Join a 750 W servo motor to the back of a grease-filled reducer in a robot's waist, and keep the grease out of the motor. The reducer's back is 135 mm across, with a 100 mm recess 8 deep and four M6 threads on a 120 mm circle. The motor has an 80 mm square flange, a 70 mm pilot 3 high and four 6.6 mm holes on a 90 mm circle. Its face must lie 12 mm behind the reducer's. An input gear with a 30 mm ground hub runs through the middle at 3,000 rpm. Motor torque peaks at 7.2 N m, the motor weighs 3 kg, and the column round it is 140 mm inside. Reducer, adapter and motor are bolted together first and go in, motor ahead, through the reducer's own 135 mm seat, so the adapter must be narrower than that. We build 200 a year.

Everything that matters here is concentric, so the piece is turned from 6061 bar. The torque is small, and aluminium is strong enough.

The disc is 134 mm across and 12 thick, which sets the motor's distance. A 70 mm recess, 4 deep, centres the motor. On the other side a spigot enters the reducer's 100 mm recess. It is 7.5 mm long, half a millimetre short of the bottom, so the flat faces meet first.

Grease has two ways out. Round the spigot a groove 2.7 wide and 1.6 deep holds an O-ring of 2 mm cord, squeezed by a fifth. Round the gear hub a 47 mm bore takes a 30 × 47 × 7 lip seal, which rests on a shoulder with a 38 mm hole.

The four reducer screws stand opposite the motor's flat sides and the four M6 motor threads at its corners, 45° away. A key reaches both sets. The motor threads are blind, so they open no path for grease.

The part in build123d (millimetres):

```python
"""Waist adapter."""

import math
from dataclasses import dataclass, replace
from build123d import *

FIT = 0.03  # a pilot is so much under its H7 seat
UP = (Align.CENTER, Align.CENTER, Align.MIN)
DOWN = (Align.CENTER, Align.CENTER, Align.MAX)
PZ = (0, 0, 1)
NZ = (0, 0, -1)
PITCH = {3: 0.5, 4: 0.7, 5: 0.8, 6: 1, 8: 1.25, 10: 1.5, 12: 1.75, 18: 1, 32: 1.5}
CORE = {3: 2.5, 4: 3.3, 5: 4.2, 6: 5, 8: 6.8, 10: 8.5, 12: 10.2, 18: 17, 32: 30.5}
CLEAR = {3: 3.4, 4: 4.5, 5: 5.5, 6: 6.6, 8: 9, 10: 11, 12: 13.5}
COUNTERBORE = {3: 6, 4: 8, 5: 10, 6: 11, 8: 15, 10: 18, 12: 20}


@dataclass(frozen=True)
class Holes:
    """A pattern of like holes. They start at the points "at", on a face that looks along "out"."""
    at: tuple
    out: tuple
    d: float
    depth: float
    kind: str = "drill"  # drill, tap or ream
    blind: bool = False
    bore: float = 0  # counterbore or spot face: its floor lies at "at"
    above: float = 0  # and it reaches so far out from there
    sink: float = 0  # diameter of a 90 degree countersink
    fine: float = 0  # pitch of a fine thread
    run_out: float = 3  # pitches of drilled hole under a blind thread

    @property
    def pitch(self):
        return self.fine or PITCH[self.d]

    @property
    def core(self):
        return self.d - self.fine if self.fine else CORE[self.d] if self.kind == "tap" else round(self.d - 0.2, 1) if self.kind == "ream" else self.d

    @property
    def drilled(self):
        return self.depth + (self.run_out * self.pitch if self.kind == "tap" else 2) * (self.blind and self.kind != "drill")

    def from_behind(self, stock=0):
        """The same through holes, as they are drilled from the other side."""
        return replace(self, at=tuple(tuple(Vector(p) - Vector(self.out) * (self.depth + stock)) for p in self.at), out=tuple(-v for v in self.out), depth=self.depth + stock, bore=0, above=0)


def clear(at, out, m, depth, sunk=0):
    """Clearance holes for screws M m; sunk is the height of a counterbore over the head's seat."""
    return Holes(at, out, CLEAR[m], depth, bore=COUNTERBORE[m] if sunk else 0, above=sunk)


def tapped(at, out, m, depth, blind=True):
    return Holes(at, out, m, depth, "tap", blind)


def circle(pcd, count, start=0, centre=(0, 0)):
    turns = [math.radians(start + 360 * k / count) for k in range(count)]
    return [(centre[0] + pcd / 2 * math.cos(t), centre[1] + pcd / 2 * math.sin(t)) for t in turns]


def on_z(z, points):
    return tuple((x, y, z) for x, y in points)


def drill(*patterns):
    """Cuts hole patterns into the part that is being built."""
    for h in patterns:
        out = Vector(h.out)
        with Locations(*[Plane(p, z_dir=out) for p in h.at]):
            Cylinder(h.d / 2, h.depth, align=DOWN, mode=Mode.SUBTRACT)
            if h.drilled > h.depth:
                Cylinder(h.core / 2, h.drilled, align=DOWN, mode=Mode.SUBTRACT)
            if h.bore:
                Cylinder(h.bore / 2, h.above, align=UP, mode=Mode.SUBTRACT)
            if h.sink:
                Cone(h.d / 2, h.sink / 2, (h.sink - h.d) / 2, align=DOWN, mode=Mode.SUBTRACT)


def half_section(profile):
    """Half the section of a round piece, on XZ. A corner is (diameter, z), with a third number for a chamfer or, if negative, a radius."""
    with BuildSketch() as half:
        with BuildLine():
            Polyline(*[(p[0] / 2, p[1]) for p in profile], close=True)
        make_face()
        for d, z, size in [p for p in profile if len(p) == 3]:
            corner = half.vertices().sort_by_distance((d / 2, z, 0))[0]
            if size > 0:
                chamfer(corner, size)
            else:
                fillet(corner, -size)
    return Plane.XZ * half.sketch


def turned(profile, at=Plane.XY):
    """The solid that a half section sweeps about the z axis of a plane."""
    with BuildPart() as piece:
        revolve(half_section(profile), Axis.Z)
    return at * piece.part


DRAW_BOLTS = {14: (5, 45), 19: (6, 40)}  # motor shaft: thread in its end, and length of the bolt that holds an input gear


@dataclass(frozen=True)
class Servo:
    """An AC servo motor with brake and absolute encoder; its flange face is z = 0 and its shaft points up."""
    watts: int
    frame: float
    length: float
    shaft: int
    shaft_length: float
    pilot: float
    pcd: float
    screw: int
    flange: float
    round_to: float  # diameter over the corners
    plug: float  # height of the plugs, on +y
    torque: float
    grams: float
    power_at: float = 0.5  # middle of the power plug, as a share of the length

    @property
    def holes(self):
        return clear(on_z(-self.flange, circle(self.pcd, 4, 45)), NZ, self.screw, self.flange)

    @property
    def shaft_threads(self):
        return [tapped(((0, 0, self.shaft_length),), PZ, DRAW_BOLTS[self.shaft][0], 18)] if self.shaft in DRAW_BOLTS else []

    @property
    def brake_at(self):
        return -0.6 * self.length

    @property
    def encoder_at(self):
        return -0.82 * self.length


SERVO = {
    100: Servo(100, 40, 92, 8, 25, 30, 46, 4, 5, 53, 6, 0.32, 650, 0.41),
    200: Servo(200, 60, 100, 14, 30, 50, 70, 5, 7, 79, 10, 0.64, 1300),
    400: Servo(400, 60, 118, 14, 30, 50, 70, 5, 7, 79, 10, 1.27, 1700),
    750: Servo(750, 80, 140, 19, 35, 70, 90, 6, 8, 104, 12, 2.39, 3000),
    1000: Servo(1000, 80, 155, 19, 35, 70, 90, 6, 8, 104, 12, 3.18, 3600),
}
MOTOR_PILOT = 3


@dataclass(frozen=True)
class Reducer:
    """A closed reducer with its own output bearing. The flange's input side is z = 0, and the output looks up."""
    name: str
    od: float
    flange: float
    pcd: float
    count: int
    screw: int
    body: float
    depth: float  # of the body, below the flange
    case_top: float
    out_z: float
    out_d: float
    out_pcd: float
    out_count: int
    out_screw: int
    hub: float  # diameter of the input
    grams: float
    back_pcd: float = 0  # threads for the motor or its adapter
    back_screw: int = 0
    back_pilot: float = 0
    back_deep: float = 0

    @property
    def holes(self):
        return clear(on_z(self.flange, self.ring), PZ, self.screw, self.flange)

    @property
    def ring(self):
        return circle(self.pcd, self.count, 180 / self.count)

    @property
    def out_ring(self):
        return circle(self.out_pcd, self.out_count, 180 / self.out_count)

    @property
    def out_holes(self):
        return Holes(on_z(self.out_z, self.out_ring), PZ, self.out_screw, 2.2 * self.out_screw, "tap")

    @property
    def back_holes(self):
        return Holes(on_z(-self.depth, circle(self.back_pcd, 4, 45 * (self.back_screw == 4))), NZ, self.back_screw, 2.4 * self.back_screw, "tap")


RV42 = Reducer("cycloidal reducer size 42, 121 to 1, 412 N m", 159, 16, 147, 12, 6, 135, 24, 30, 36, 112, 80, 6, 10, 30, 6300, 120, 6, 100, 8)
ADAPTER_T = 12


def adapter_profile(r, motor):
    """The motor's face is z = 0. The spigot carries an O-ring, the bore the shaft seal."""
    d, spigot, top = r.body - 1, r.back_pilot - FIT, ADAPTER_T + r.back_deep - 0.5
    groove = [(spigot, ADAPTER_T + 2), (r.back_pilot - 3.2, ADAPTER_T + 2), (r.back_pilot - 3.2, ADAPTER_T + 4.7), (spigot, ADAPTER_T + 4.7)]
    return [(motor.pilot, 0, 0.5), (d, 0, 0.5), (d, ADAPTER_T, 0.5), (spigot, ADAPTER_T), *groove, (spigot, top, 1), (INPUT_SEAL[1], top, 1), (INPUT_SEAL[1], SEAL_Z), (38, SEAL_Z),
            (38, MOTOR_PILOT + 1), (motor.pilot, MOTOR_PILOT + 1)]


def adapter_holes(r, motor):
    motor_threads = tapped(on_z(0, circle(motor.pcd, 4, 45)), NZ, motor.screw, 8)
    if motor.pcd > r.back_pilot:  # beside the spigot they end short of the face that seats on the reducer
        motor_threads = replace(motor_threads, depth=7.5, run_out=2)
    return clear(on_z(0, circle(r.back_pcd, 4)), NZ, r.back_screw, ADAPTER_T), motor_threads


INPUT_SEAL, SEAL_Z = (30, 47, 7), 10
r = RV42
motor = SERVO[750]

with BuildPart() as adapter:
    add(turned(adapter_profile(r, motor)))
    drill(*adapter_holes(r, motor))

result = adapter.part
```
